Two sheet-steel cabinet doors on an outdoor substation each hang on two lift-off hinges. This part is the upper half of a hinge, on the door. Datum: the hinge axis and the top face of the lower half.
- The lower half is 16 mm wide. A fixed pin of Ø8 stands 25 mm out of its top.
- The door's flat folded edge runs parallel to the axis, 9 mm from it.
- The cabinet's front is 18 mm behind the axis.
- The door swings 120° and is taken off by lifting it.
- The heavier door weighs about 18 kg. The lighter one, about 9 kg and 770 wide, has its hinges only 260 apart.
- The door's weight must not rest on the tip of the pin.
- Rain, frost and dust, −45 to +40 °C, with seldom any grease.
- 1,200 a year.

A plain round knuckle does this job: Ø18 bright bar in S235, 40 long, drilled and parted off on the lathe. The radius of 9 equals the distance from the axis to the door's edge, so the knuckle touches the edge along its length and is welded there without a packing piece. It also clears the cabinet's front by 9 mm.

The hole is 8.2 for the 8 mm pin and 30 deep for a pin that stands 25. The door therefore rests on the ring-shaped end face and never on the pin's tip. Even if one hinge carries the whole 18 kg, the pressure is 177 N / 148 mm² = 1.2 MPa.

The lighter door pulls harder sideways, because its hinges are close together: 88 × 394 / 260 = 133 N, which is little for an 8 mm pin.

The hole is blind, so rain can't run in from above. The upper rim has a 2 mm chamfer. The knuckle is painted with the door.

The part in OpenSCAD (millimetres):

```openscad
// Door knuckle.

$fn = 96;

HINGE_L = 40;
HINGE_SIDE = 9;
HINGE_PIN_D = 8;
CHAMFER = 2;
PIN_DEPTH = 30;
eps = 0.01;

// Up along z from z = 0; it ends in the drill's point.
module blind_hole(d, floor) {
    point = floor + d / 2 / tan(59);
    rotate_extrude()
        polygon([[0, -eps], [d / 2, -eps], [d / 2, floor], [0, point]]);
}

difference() {
    rotate_extrude()
        polygon([
            [0, 0],
            [HINGE_SIDE, 0],
            [HINGE_SIDE, HINGE_L - CHAMFER],
            [HINGE_SIDE - CHAMFER, HINGE_L],
            [0, HINGE_L]
        ]);
    blind_hole(HINGE_PIN_D + 0.2, PIN_DEPTH);
}
```
